A robot's drive turns 90° at each wheel at 1:1, up to 340 rpm and 1.2 N m. Design one gear that serves on both shafts; eight per robot, 4,000 a year.

Distances are from the point where the axes cross.

- Both shafts are 3/8 in hex with corners rounded to 10.7 mm. The wheel's shaft runs through the crossing point.
- On the wheel's shaft the gear sits in a ball bearing of 15 mm bore, 4 mm wide, its inner ring 16.8 mm across. The bearing's face is at 19.05 mm and its housing starts at 17.46 mm. A spacer meets the gear at 25.4 mm.
- On the motor's shaft a spacer also meets it at 25.4 mm.
- The walls stand 23.8 mm either side of the motor's axis.

There are no shims, and mountings may be out by about 0.3 mm. The bearing's rings are too thin to press on. Dusty, lightly greased.

At 4,000 a year of one shape, I press and sinter the gear in steel, then harden it; cutting straight bevel teeth singly would cost more. The back is flat and the heels end in a straight land, so the die can form them and release the part.

It has 20 teeth of module 1.5 on a 45° cone with 8 of face. The heel is 32 across, well inside the walls, and the back stands at 17, just clear of the bearing's housing. Tooth force at the mean radius is 1.2 / 0.0122 = 98 N, some 35 MPa at the root.

With no shims, the teeth have 0.45 of backlash and 0.375 of tip clearance, more than the mountings' error. The hub is ground to 14.98, for bonding in the 15 bore, and a 16.8 shoulder bears on the inner ring alone. The hex bore is broached to 9.57, with countersunk mouths to lead the shaft in.

CAD program (build123d, mm):

```python
"""Mitre gear. The shoulder that bears on the bearing is z = 0; a tooth gap lies on +X."""

from math import acos, asin, atan, cos, pi, radians, sin, tan
from build123d import *

INCH = 25.4
BASE = (Align.CENTER, Align.CENTER, Align.MIN)
MODULE, TEETH, PRESSURE_ANGLE, PITCH_CONE, FACE_WIDTH = 1.5, 20, 20, 45, 8
BACKLASH, ROOT_TAPER, TIP_CLEARANCE = 0.45, 0.05, MODULE / 4  # there are no shims, so backlash and clearance take up the mountings' scatter
GEAR_BACK, GEAR_MOUNTING, GEAR_END = 17, 0.75 * INCH, INCH
GEAR_FRONT, GEAR_SHOULDER_D, GEAR_HUB_D = 10.6, 16.8, 14.98
GEAR_RECESS_D, GEAR_RECESS_DEPTH, GEAR_EDGE = 13.5, 0.8, 0.4
HEEL_TRIM = 0.03  # in place of a back cone, the heels are a straight land, 0.7 to 3 high, that the die forms
CONE_LENGTH = MODULE * TEETH / 2 / sin(radians(PITCH_CONE))
HEX_BORE_AF, HEX_MOUTH_D, HEX_MOUTH_DEPTH = 9.57, 11.3, 0.7


def hexagon(across_flats):
    with BuildSketch() as section:
        RegularPolygon(across_flats / 2, 6, major_radius=False)
    return section.sketch


def hex_mouths(low, high):
    """The countersinks that lead a shaft into both ends of a hex bore."""
    with BuildPart() as mouths:
        with Locations(Plane.XY.offset(low), Plane.XY.offset(high).reverse()):
            Cone(HEX_MOUTH_D / 2, HEX_MOUTH_D / 2 - HEX_MOUTH_DEPTH, HEX_MOUTH_DEPTH, align=BASE)
    return mouths.part


def on_cone(length, height):
    """Radius and z of the gear at a length along the pitch cone and a height above it, the height as at the heel."""
    cone, size = radians(PITCH_CONE), length / CONE_LENGTH
    return size * (CONE_LENGTH * sin(cone) + height * cos(cone)), GEAR_MOUNTING - size * (CONE_LENGTH * cos(cone) - height * sin(cone))


PITCH_POLAR = radians(PITCH_CONE)
BASE_POLAR = asin(sin(PITCH_POLAR) * cos(radians(PRESSURE_ANGLE)))
ROOT_POLAR, TIP_POLAR = PITCH_POLAR - atan((MODULE + TIP_CLEARANCE) / CONE_LENGTH), PITCH_POLAR + atan(MODULE / CONE_LENGTH)
FLANK_POLARS = (BASE_POLAR + (PITCH_POLAR - BASE_POLAR) / 4, PITCH_POLAR + (TIP_POLAR - PITCH_POLAR) / 8, TIP_POLAR)
HEEL_R = on_cone(CONE_LENGTH, MODULE)[0]


def involute(polar):
    return acos(cos(polar) / cos(BASE_POLAR)) / sin(BASE_POLAR) - acos(tan(BASE_POLAR) / tan(polar)) if polar > BASE_POLAR else 0


def flank_ray(polar, side, wider=0):
    """From the apex along one side of a tooth gap."""
    turn = side * (pi / TEETH / 2 + (BACKLASH / 2 + 2 * wider) / MODULE / TEETH + involute(polar) - involute(PITCH_POLAR))
    return Vector(sin(polar) * cos(turn), sin(polar) * sin(turn), -cos(polar))


def tooth_gap():
    """The room between two teeth. Each flank is the cone through three rays of the spherical involute, on a nearly radial root that clears the mate's tips."""
    apex, pitch_line = Vector(0, 0, GEAR_MOUNTING), Vector(sin(PITCH_POLAR), 0, -cos(PITCH_POLAR))

    def rough(side):
        return [flank_ray(polar, side, MODULE / 3) for polar in (BASE_POLAR, TIP_POLAR + 0.02)]

    def root(side):
        bottom = flank_ray(ROOT_POLAR, side, -ROOT_TAPER)
        return [bottom, bottom + (flank_ray(FLANK_POLARS[0], side) - bottom) * 1.5]

    def sections(rays):
        return [Face(Wire.make_polygon([apex + r * (length / r.dot(pitch_line)) for r in rays(1) + rays(-1)[::-1]]))
                for length in (CONE_LENGTH - FACE_WIDTH - 1, CONE_LENGTH + 1)]

    with BuildPart() as gap:
        loft(sections(rough), ruled=True)
        for side in (-1, 1):
            a, b, c = (flank_ray(polar, side) for polar in FLANK_POLARS)
            axis = (b - a).cross(c - b).normalized()
            axis *= 1 if axis.dot(a) > 0 else -1
            with Locations(Plane(apex + axis * MODULE * TEETH, z_dir=-axis)):
                Cone(MODULE * TEETH * tan(acos(axis.dot(a))), 0, MODULE * TEETH, align=BASE, mode=Mode.SUBTRACT)
        loft(sections(root), ruled=True)
    return gap.part


def gear_outline():
    """The heels of the teeth, seen along the axis."""
    def heel(polar, side, wider=0):
        point = flank_ray(polar, side, wider + HEEL_TRIM) * (CONE_LENGTH / cos(polar - PITCH_POLAR))
        return Vector(point.X - HEEL_TRIM, point.Y)

    with BuildSketch() as notch:
        with BuildLine():
            flank = [heel(polar, 1) for polar in (*FLANK_POLARS[:2], TIP_POLAR + 0.01)]
            root = heel(ROOT_POLAR, 1, -ROOT_TAPER)
            Polyline(heel(ROOT_POLAR, -1, -ROOT_TAPER), root, flank[0])
            ThreePointArc(*flank)
            Polyline(flank[2], (HEEL_R + 1, 0), (flank[2].X, -flank[2].Y))
            ThreePointArc(*[(p.X, -p.Y) for p in flank])
            Line((flank[0].X, -flank[0].Y), (root.X, -root.Y))
        make_face()
    with BuildSketch() as outline:
        Circle(HEEL_R)
        with PolarLocations(0, TEETH):
            add(notch.sketch, mode=Mode.SUBTRACT)
    return outline.sketch


def on_tips(length):
    """The face cone runs parallel to the mate's root cone, so that the toe has the heel's clearance."""
    return on_cone(length, MODULE + TIP_CLEARANCE * (1 - CONE_LENGTH / length))


def gear_blank_profile(hub_d):
    """(radius, z) from the axis at the hub's end round to the axis in the front recess; the heel is left full, for the outline to trim."""
    end, back, front = GEAR_MOUNTING - GEAR_END, GEAR_MOUNTING - GEAR_BACK, GEAR_MOUNTING - GEAR_FRONT
    hub, shoulder, recess, floor = hub_d / 2, GEAR_SHOULDER_D / 2, GEAR_RECESS_D / 2, front - GEAR_RECESS_DEPTH
    toe_r, toe_z = on_tips(CONE_LENGTH - FACE_WIDTH)
    heel_r, heel_z = on_tips(CONE_LENGTH + GEAR_EDGE)
    return [(0, end), (hub - GEAR_EDGE, end), (hub, end + GEAR_EDGE), (hub, 0), (shoulder, 0), (shoulder, back - GEAR_EDGE), (shoulder + GEAR_EDGE, back),
            (heel_r, back), (heel_r, heel_z), (toe_r, toe_z), (toe_r - (toe_z - front), front), (recess, front), (recess - GEAR_RECESS_DEPTH / 5, floor), (0, floor)]


hub_d = GEAR_HUB_D
bore = HEX_BORE_AF

gap = tooth_gap()
with BuildPart() as gear:
    with BuildSketch(Plane.XZ):
        with BuildLine():
            Polyline(gear_blank_profile(hub_d), close=True)
        make_face()
    revolve(axis=Axis.Z)
    with PolarLocations(0, TEETH):
        add(gap, mode=Mode.SUBTRACT)
    extrude(gear_outline(), amount=GEAR_END, both=True, mode=Mode.INTERSECT)
    extrude(hexagon(bore), amount=GEAR_END, both=True, mode=Mode.SUBTRACT)
    add(hex_mouths(GEAR_MOUNTING - GEAR_END, GEAR_MOUNTING - GEAR_FRONT - GEAR_RECESS_DEPTH), mode=Mode.SUBTRACT)

result = gear.part
```
